Plain bearing for the pivots of a scraper head, one type for all eight places on a machine, 24 a year.

- Housings are steel, bored to 36 mm.
- Four places have a pin of 29.95 mm and are fed from a grease nipple. The other four have a pin of 29.85 mm and are greased at assembly only.
- At the tightest places there is 41 mm between the faces on either side.
- Motion is slow rocking, ±10° at most.
- Load is up to about 10 kN in normal scraping, and 50 kN when the head jams.
- Salt water and shell grit get near the joint. The bearing must stay in its housing without a screw, and be replaceable.

Slow rocking under high load, with grease that may run short, calls for phosphor bronze. It also stands sea water. I turn it from bar, 40 mm long, which leaves 1 mm of side play where the room is 41 mm.

The pressure is 10 kN / (30 × 40 mm) = 8 MPa in normal work and 42 MPa in a jam, when the joint is not moving.

A press fit holds it: the outside is 36.08 mm for a 36 mm housing. Pressing closes the bore by about as much, so I turn the bore to 30.08 mm and it ends at 30.00. That leaves 0.05 mm of clearance on one pin and 0.15 mm on the other, with no reaming after fitting. Chamfers of 0.5 mm on both outer edges start it straight in the housing, from either end. It has no collar, so a worn one can be pressed out.

CAD program (OpenSCAD, mm):

```openscad
// Bush.

$fn = 192;

PIVOT_D = 30;
BUSH_D = 36;
BUSH_L = 40;
BUSH_FIT = 0.08;

outside = BUSH_D;
inside = PIVOT_D;

r = (outside + BUSH_FIT) / 2;
bore = (inside + BUSH_FIT) / 2;

rotate_extrude()
    polygon([
        [bore, 0], [r - 0.5, 0], [r, 0.5],
        [r, BUSH_L - 0.5], [r - 0.5, BUSH_L], [bore, BUSH_L]
    ]);
```
